- The rear cover of a robot's head, which tilts 35 degrees each way on a neck post. 50 a year.
- Datum: the centre of the tilt axis; y forward, z up.
- The front cover meets it at y 68, where the head is 178 mm wide and reaches from about z −67 to 80. Its floor has a 48 mm wide notch for the neck post, from there to y 75.
- The front cover has four 9 mm posts with pilot holes for 2.9 mm tapping screws. Two end at x ±58, y −22, z 21 and face straight back. Two end at x ±47, y 58, z −52 and face back and 30 degrees down.
- Neck post: 45 mm wide and 42 mm deep, up to z −11. A cable rises close behind it.
- A tilt motor 44 mm wide, 34 mm deep and up to z 16 sits inside.
- Each side has a light at y 44, z 2, with a lens 33.8 x 9.8 mm and round ends.
- Indoors; only knocks.

I make the head a smooth shell, 2.5 mm thick, domed at the back and ending at y −66, which leaves room for the motor and the loop of cable behind it.

The post sweeps through the underside as the head tilts, so a plain hole won't do. A 48 mm wide slot runs from the back wall through the whole floor, 1.5 mm clear of the post on each side. At the back it rises to z −10. The tilted post itself only reaches about z −40 there, and the rest is for the cable.

The four screws go in from behind and below, so none shows from the front. Each sits at the bottom of a long well that runs inward to meet its post, with 3 mm under the head. Wells in two directions inside a closed dome can't be drawn from a simple mould, so the shell is sintered in PA12, smoothed and painted. Two slots take the side lights. Sintering can narrow a slot by about 0.3 mm and paint by another 0.2, so with 0.1 mm all round the lens might not go in. I leave 0.4 mm all round: of the 0.8 mm across the slot at least 0.3 remains, and the glue that holds the light fills it.

The part in FreeCAD (millimetres):

```python
"""Head shell. The back of the head, slotted for the neck."""

import math
import FreeCAD as App
import Part
from FreeCAD import Vector

TAPPING_CLEAR = 3.3
WELL = 6.4
HEAD = [(-66, -80, 80, -58, 66, (2.7, 3.4), -8), (-12, -82, 82, -60, 69, (2.7, 3.4), -8), (25, -87, 87, -66, 77, (3, 3.8), -8), (58, -89, 89, -67, 80, (3.6, 4.2), -8),
        (88, -87, 87, -65, 79, (4, 4.4), -8)]
HEAD_ENDS = dict(start=(46, "dome"), end=(9, "flat"))
HEAD_WALL = 2.5
HEAD_SEAM = 68
NECK_SLOT = (48, -10, 75)
HEAD_WELLS = (58, 21)
CHIN_SCREWS = (47, 58, -52)
Y = Vector(0, 1, 0)
FAR = 900


def drill(points, way, d, depth):
    """Holes that begin at the points; way points out of them."""
    return [Part.makeCylinder(d / 2, depth, p, way * -1) for p in points]


def counterbore(points, way, d, depth, head, seat):
    return [a.fuse(b) for a, b in zip(drill(points, way, head, seat), drill(points, way, d, depth))]


def spline(points, start, end):
    """A cubic curve through points at parameters 0, 1, 2..., with these derivatives at its ends."""
    second, last_but_one = points[0] + start / 3, points[-1] - end / 3
    poles = [p * 6 for p in points[1:-1]]
    poles[0] -= second * 1.5
    poles[-1] -= last_but_one * 1.5
    diagonal = [3.5] + [4.0] * (len(poles) - 2) + [3.5]
    for k in range(1, len(poles)):
        poles[k] -= poles[k - 1] * (1 / diagonal[k - 1])
        diagonal[k] -= 1 / diagonal[k - 1]
    poles[-1] = poles[-1] * (1 / diagonal[-1])
    for k in range(len(poles) - 2, -1, -1):
        poles[k] = (poles[k] - poles[k + 1]) * (1 / diagonal[k])
    poles = [points[0], second] + poles + [last_but_one, points[-1]]
    count = len(points)
    curve = Part.BSplineCurve()
    curve.buildFromPolesMultsKnots(poles, [4] + [1] * (count - 2) + [4], [float(k) for k in range(count)], False, 3)
    return curve.toShape()


def cross_section(x, y0, y1, z0, z1, n, mid):
    """The outline across x: y0 to y1 wide at height mid, z0 to z1 high. n: 2 is an ellipse, 6 nearly square.
    The head faces +Y, so its x lies along Y and its y along -X."""
    y, half, edges = (y0 + y1) / 2, (y1 - y0) / 2, []
    for high, power in zip((z1 - mid, z0 - mid), n):
        turns = [k * math.pi / 400 for k in range(401)]
        rise = [abs(math.sin(t)) ** (2 / power) if 0 < k < 400 else 0 for k, t in enumerate(turns)]
        fine = [Vector(-(y + half * math.copysign(abs(math.cos(t)) ** (2 / power), math.cos(t))), x, mid + high * r) for t, r in zip(turns, rise)]
        run = [0]
        for a, b in zip(fine, fine[1:]):
            run.append(run[-1] + (b - a).Length)
        points = [fine[0]]
        for k in range(1, 16):
            s = run[-1] * k / 16
            i = max(j for j in range(400) if run[j] <= s)
            points.append(fine[i] + (fine[i + 1] - fine[i]) * ((s - run[i]) / (run[i + 1] - run[i])))
        points.append(fine[-1])
        way = Vector(0, 0, math.copysign(run[-1] / 16, high))
        edges.append(spline(points, way, way * -1))
    return Part.Wire(edges)


def closing(row, depth, how):
    """Rows that close an end over depth: a "dome", or "flat" with an edge of that radius."""
    x, y0, y1, z0, z1, n, mid = row
    y, out = (y0 + y1) / 2, []
    for f in (0.12, 0.2, 0.3, 0.4, 0.5, 0.6, 0.7, 0.8, 0.87, 0.93, 0.97, 0.99, 1):
        fy, fz = {"dome": (f, f), "flat": (1, 1)}[how]
        edge = abs(depth) * (1 - f) * (how == "flat")
        out.append((x + depth * (1 - math.sqrt(1 - f * f)), y + (y0 - y) * fy + edge, y + (y1 - y) * fy - edge, mid + (z0 - mid) * fz + edge,
                    mid + (z1 - mid) * fz - edge, n, mid))
    return out


def even(rows):
    """Rows at even steps, on curves that pass through the given ones and never overshoot them."""
    flat = [(*r[:5], *r[5], r[6]) for r in rows]
    steps = [math.hypot(b[0] - a[0], max(abs(v - u) for u, v in zip(a[1:5], b[1:5]))) for a, b in zip(flat, flat[1:])]
    rates = [[(v - u) / h for u, v in zip(a, b)] for a, b, h in zip(flat, flat[1:], steps)]
    slopes = [rates[0], *([2 * p * q / (p + q) if p * q > 0 else 0 for p, q in zip(a, b)] for a, b in zip(rates, rates[1:])), rates[-1]]
    out, count = [], 24
    for i in range(count):
        s, k = i * sum(steps) / (count - 1), 0
        while k < len(steps) - 1 and s > steps[k]:
            s, k = s - steps[k], k + 1
        t, h = s / steps[k], steps[k]
        r = [(1 + 2 * t) * (1 - t) ** 2 * a + t * (1 - t) ** 2 * h * p + t * t * (3 - 2 * t) * b + t * t * (t - 1) * h * q
             for a, b, p, q in zip(flat[k], flat[k + 1], slopes[k], slopes[k + 1])]
        out.append((*r[:5], (r[5], r[6]), r[7]))
    return out


def body(rows, wall, start, end):
    """A smooth solid along x through rows (x, y0, y1, z0, z1, n, mid), or with wall the room inside it."""
    if wall:
        slope = lambda k, i: (rows[min(k + 1, len(rows) - 1)][i] - rows[max(k - 1, 0)][i]) / (rows[min(k + 1, len(rows) - 1)][0] - rows[max(k - 1, 0)][0])
        rows = [(r[0], *(r[i] + wall * math.hypot(1, slope(k, i)) * (1 if i % 2 else -1) for i in range(1, 5)), *r[5:]) for k, r in enumerate(rows)]
    for way, how in ((1, start), (-1, end)):
        first, rest = (rows[0], rows[1:]) if way > 0 else (rows[-1], rows[-2::-1])
        first = (first[0] + way * wall, *first[1:])
        rows = (closing(first, way * (how[0] - wall), how[1]) + rest)[::way]
    return Part.makeLoft([cross_section(*r) for r in even(rows)], True, False, False, 8)


def head_body(wall):
    return body(HEAD, wall, **HEAD_ENDS)


def neck_slot():
    wide, top, front = NECK_SLOT
    box = Part.makeBox(wide, front + FAR, top + FAR, Vector(-wide / 2, -FAR, -FAR))
    corners = [e for e in box.Edges
               if abs(e.CenterOfMass.z - top) < 0.01 and abs(abs(e.CenterOfMass.x) - wide / 2) < 0.01]
    return box.makeFillet(7, corners)


def ear_slot():
    length, width, y = EAR_LIGHT
    z, r, reach = 2, width / 2, (length - width) / 2
    a, b = Vector(-FAR, y - reach, z - r), Vector(-FAR, y + reach, z - r)
    c, d = Vector(-FAR, y + reach, z + r), Vector(-FAR, y - reach, z + r)
    wire = Part.Wire([
        Part.LineSegment(a, b).toShape(),
        Part.Arc(b, Vector(-FAR, y + length / 2, z), c).toShape(),
        Part.LineSegment(c, d).toShape(),
        Part.Arc(d, Vector(-FAR, y - length / 2, z), a).toShape(),
    ])
    return Part.Face(wire).extrude(Vector(2 * FAR, 0, 0))


WELL_Y = -22
CHIN_WAY = Vector(0, math.cos(math.radians(210)), math.sin(math.radians(210)))
WELL_POINTS = [Vector(s * HEAD_WELLS[0], WELL_Y, HEAD_WELLS[1]) for s in (1, -1)]
CHIN_POINTS = [Vector(s * CHIN_SCREWS[0], *CHIN_SCREWS[1:]) for s in (1, -1)]
EAR_LIGHT = (34.6, 10.6, 44)  # the slot's length, width and y: 0.4 clear of the lens all round, for sintering and paint

room = head_body(HEAD_WALL)
for post in drill(WELL_POINTS, Y, 12.5, 60) + drill(CHIN_POINTS, CHIN_WAY * -1, 10.5, 45):
    room = room.cut(post)

part = head_body(0).cut(room)
part = part.cut(Part.makeBox(2 * FAR, FAR, 2 * FAR, Vector(-FAR, HEAD_SEAM - 0.3, -FAR)))
part = part.cut(neck_slot())
for bore in counterbore([p - Y * 60 for p in WELL_POINTS], Y * -1, TAPPING_CLEAR, 61, 9, 57):
    part = part.cut(bore)
for bore in counterbore([p + CHIN_WAY * 50 for p in CHIN_POINTS], CHIN_WAY, TAPPING_CLEAR, 51, WELL, 47):
    part = part.cut(bore)
part = part.cut(ear_slot())

result = part
Part.show(result)
```
